This part closes the top of a lifting column and guides its 55 mm ram. The datum is the top of a 0.5 mm gasket that lies on the column tube, on the axis. The tube is 95 mm square outside, with an octagonal bore 80 mm across flats. Four M8 tie screws on a 72 mm square pull the part down onto the tube; their heads bear 40 mm above the datum. Two 8 mm guide rods, 26 mm off the axis both ways on one diagonal, end 7 mm above the datum and need locating. A piston on the ram must stop 3 mm below the datum. Between the piston's top and the ram's lower end lies a nut flange, 52 mm across and 8 mm thick. Fit a bought bush (60 mm outside, 35 mm long) and a wiper (63 mm outside, 6 mm long). The roller head comes down to 51 mm; where it has lock knobs, they swing over the corners at 49.5 mm. At full lift 770 N acts sideways on the ram, 227 mm up. Water runs over it. 24 a year.

At full lift the piston is too close to help much, so I count on the bush alone. The ram's lower end then stands 5 mm above the datum, so it fills only the upper 27 mm of the bush. From the middle of that, 770 N at 208.5 mm is 161 N m. Over 55 × 27 mm that gives an edge pressure of about 24.5 MPa, which solid bronze takes.

I mill the cap from 6061 and anodise it: 100 mm square and 48 mm high, 3 mm under the head at its lowest and 1.5 mm under its knobs. An eight-sided spigot, 79.6 mm across, reaches 3 mm down through the gasket into the tube. It centres the cap, and its face is the piston's stop. The bush seat is bored from below and the wiper seat from above, on one axis, with a 56 mm bore between them that never touches the ram. Counterbores 8 mm deep sink the tie heads. The rod holes are reamed 11 mm deep from the spigot, 1 mm more than the rods need, with 3 mm of metal left beside the bush.

CAD program (FreeCAD, mm):

```python
"""Column cap."""

import math
import FreeCAD as App
import Part
from FreeCAD import Vector

CLEARANCE = {3: 3.4, 4: 4.5, 5: 5.5, 6: 6.6, 8: 9, 10: 11}
COUNTERBORE = {3: 6, 4: 8, 5: 10, 6: 11, 8: 15}
LEAD_IN, REAMED = 0.5, 0.3  # a reamer takes 0.3 out of a drilled hole
PROFILE_H = 103
CAP = 100
CAP_H = 48
TIES = 72
OCTAGON = 80
OCTAGON_SIDE = 40
PISTON_PLAY = 0.2
CAP_SPIGOT = 3
GUIDE_ROD = (8, 120)
ROD_PCD = 74
ROD_IN = 10
RAM_D = 55
BUSH, WIPER = (60, 35), (63, 6)  # outside, length
UP = Vector(0, 0, 1)
DOWN = Vector(0, 0, -1)
SIDES = (-1, 1)


def grid(a, b):
    """Four points, a apart one way and b the other."""
    return [(i * a / 2, j * b / 2) for i in SIDES for j in SIDES]


def ring(pcd, count, first=45):
    return [(pcd / 2 * math.cos(math.radians(first + 360 * k / count)), pcd / 2 * math.sin(math.radians(first + 360 * k / count))) for k in range(count)]


def level(points, z):
    return [Vector(x, y, z) for x, y in points]


def bore(part, points, out, d, depth, lead=0):
    """Holes into the face that looks along out."""
    for p in points:
        part = part.cut(Part.makeCylinder(d / 2, depth, p - out * depth, out))
        if lead:
            part = part.cut(Part.makeCone(d / 2, d / 2 + lead, lead, p - out * lead, out))
    return part


def reamed(part, points, out, d, depth):
    """Blind holes for dowels, with the drill 1 deeper."""
    part = bore(part, points, out, d, depth)
    return bore(part, points, out, d - REAMED, depth + 1)


def counterbored(part, points, out, d, thick, grip):
    """Holes for cap screws that leave grip under the head."""
    part = bore(part, points, out, CLEARANCE[d], thick)
    return bore(part, points, out, COUNTERBORE[d], thick - grip)


def mirrored(half):
    """A whole outline from its right half."""
    return [*half, *((-x, y) for x, y in reversed(half))]


def octagon(across, side):
    return mirrored([(side / 2, -across / 2), (across / 2, -side / 2), (across / 2, side / 2), (side / 2, across / 2)])


RODS = ring(ROD_PCD, 2)


def piston_section(z):
    points = level(octagon(OCTAGON - 2 * PISTON_PLAY, OCTAGON_SIDE - PISTON_PLAY), z)
    return Part.Face(Part.makePolygon(points + points[:1]))


def make_column_cap():
    p = Part.makeBox(CAP, CAP, CAP_H, Vector(-CAP / 2, -CAP / 2, 0))
    p = p.makeChamfer(1, [e for e in p.Edges if e.BoundBox.ZLength > CAP_H / 2])
    p = p.fuse(piston_section(-CAP_SPIGOT).extrude(UP * CAP_SPIGOT)).removeSplitter()
    p = bore(p, [Vector(0, 0, CAP_H)], UP, RAM_D + 1, CAP_H)
    p = bore(p, [Vector(0, 0, -CAP_SPIGOT)], DOWN, *BUSH, LEAD_IN)
    p = bore(p, [Vector(0, 0, CAP_H)], UP, *WIPER, LEAD_IN)
    p = counterbored(p, level(grid(TIES, TIES), CAP_H), UP, 8, CAP_H, 40)
    p = reamed(p, level(RODS, -CAP_SPIGOT), DOWN, GUIDE_ROD[0], GUIDE_ROD[1] - ROD_IN - PROFILE_H + CAP_SPIGOT + 1)
    return p.removeSplitter()


result = make_column_cap()
Part.show(result)
```
